The last joint of a welding robot turns a tool head that houses a small circuit board. This part sits between joint and head. Datum: the joint's output face, z toward the tool.

- Joint: spigot of 59.9 mm, 4 mm long; twelve M3 screws standing out 5 mm on a 74 mm circle at 15°, 45° and so on; a 3 mm pin standing out 5 mm at 0°. The housing is 90 mm across. Its rim has a notch, 2 mm wide and 0.5 mm deep, which stands at 270° when the joint is at zero; this part needs a like notch there to set the joint by.
- Tool head: 60 mm bore, held by eight M3 screws that reach 6 mm in, on a 68 mm circle at 22.5°, 67.5° and so on.
- A gasket of 80 mm outside diameter presses on the face round the head.
- Board: 57 mm across, M2.5 screws on a 46 mm circle at 67.5°, 202.5° and 292.5°. Its cable comes through the middle from the joint.
- Load: 70 N m twist.
- IP54 outside.
- 300 a year.

Three patterns of threads have to share one thin disc, because every millimetre here lengthens the wrist. The twelve M3 threads are blind, 6.5 mm deep, and with the drill's point need 8.3 mm. That sets the thickness at 9 mm. The eight threads for the head go right through, between the twelve.

A 60 mm recess, 5 mm deep, takes the joint's spigot. On the other side a 59.96 mm register, 1.5 mm high, centres the head. The metal between them is 5.5 mm thick and holds the board's three screws. A 38 mm bore passes the cable.

Eight M3 screws at 2.2 kN hold 8 × 2,200 × 0.15 × 0.034 = 90 N m by friction, above the 70 N m.

Both registers must be concentric, so turning in 6061 is the natural way; the holes follow on the mill. The aluminium stays bright, so no coating changes the fits.

The model, in CadQuery:

```python
"""Tool base."""

import math
import cadquery as cq

LEAD_IN = 0.5
PILOT_PLAY = 0.04
PITCH = 0.5
PILOT_DEPTH = 5
BOLTS = 12
MARK_D, MARK_LENGTH, MARK_DEPTH = 2.5, 3, 0.5

D = 90
FLANGE_T = 3
PILOT_D = 60
OUTER_RING_L = 17
BOLT = 3
OUTPUT_PCD = 74
OUTPUT_SCREW_L = 25

TOOL_BASE_T = 9
TOOL_SCREW_PCD = 68
TOOL_SCREW_COUNT = 8
TOOL_BORE = 60
TOOL_POCKET = 38
TOOL_REGISTER = 1.5
TOOL_BOARD_PCD = 46


def polar(r, angle):
    return r * math.cos(math.radians(angle)), r * math.sin(math.radians(angle))


def circle_of(pcd, count, start=0):
    return [polar(pcd / 2, start + 360 * k / count) for k in range(count)]


def blind_holes(spots, d, depth, drill_d, drill_depth):
    """Cutters for finished holes up from the bottom face, each with its narrower drilled end."""
    hole = (
        cq.Workplane("XZ")
        .polyline([(0, 0), (d / 2, 0), (d / 2, depth), (drill_d / 2, depth),
                   (drill_d / 2, drill_depth), (0, drill_depth + 0.3 * drill_d)])
        .close()
        .revolve(360, (0, 0, 0), (0, 1, 0))
        .val()
    )
    return cq.Workplane("XY").pushPoints(spots).eachpoint(lambda loc: hole.moved(loc))


TOOL_SCREWS = circle_of(TOOL_SCREW_PCD, TOOL_SCREW_COUNT, 180 / TOOL_SCREW_COUNT)
TOOL_BOARD_SCREWS = [circle_of(TOOL_BOARD_PCD, TOOL_SCREW_COUNT, 180 / TOOL_SCREW_COUNT)[k] for k in (1, 4, 6)]  # at three of the head screws' angles, clear of the lights at the board's rim, which shine out between those screws

top = TOOL_BASE_T + TOOL_REGISTER
register_r = (TOOL_BORE - PILOT_PLAY) / 2
TOOL_BASE_OUTLINE = [
    (PILOT_D / 2 + LEAD_IN, 0),
    (D / 2 - LEAD_IN, 0),
    (D / 2, LEAD_IN),
    (D / 2, TOOL_BASE_T - 1.5),
    (D / 2 - 1.5, TOOL_BASE_T),
    (register_r, TOOL_BASE_T),
    (register_r, top - LEAD_IN),
    (register_r - LEAD_IN, top),
    (TOOL_POCKET / 2, top),
    (TOOL_POCKET / 2, PILOT_DEPTH + LEAD_IN),
    (TOOL_POCKET / 2 + LEAD_IN, PILOT_DEPTH),
    (PILOT_D / 2, PILOT_DEPTH),
    (PILOT_D / 2, LEAD_IN),
]

base = cq.Workplane("XZ").polyline(TOOL_BASE_OUTLINE).close().revolve(360, (0, 0, 0), (0, 1, 0))

# What a neighbouring link offers the output of a module: tapped holes and a dowel hole.
grip = OUTPUT_SCREW_L - OUTER_RING_L - FLANGE_T
tap_depth = grip + 1.5
base = base.cut(blind_holes(circle_of(OUTPUT_PCD, BOLTS, 180 / BOLTS), BOLT, tap_depth, BOLT - PITCH, tap_depth + 2 * PITCH))
base = base.cut(blind_holes(circle_of(OUTPUT_PCD, 1), BOLT, BOLT + 2, BOLT - 0.2, BOLT + 3))

base = base.cut(cq.Workplane("XY").pushPoints(TOOL_SCREWS).circle(3 / 2).extrude(TOOL_BASE_T))
base = base.cut(
    cq.Workplane("XY", origin=(0, 0, PILOT_DEPTH))
    .pushPoints(TOOL_BOARD_SCREWS)
    .circle(2.5 / 2)
    .extrude(top - PILOT_DEPTH)
)

# The notch at a rim by which a joint is set to zero.
base = base.cut(
    cq.Workplane("XY")
    .center(0, -((D + MARK_D) / 2 - MARK_DEPTH))
    .circle(MARK_D / 2)
    .extrude(MARK_LENGTH)
)

result = base
```
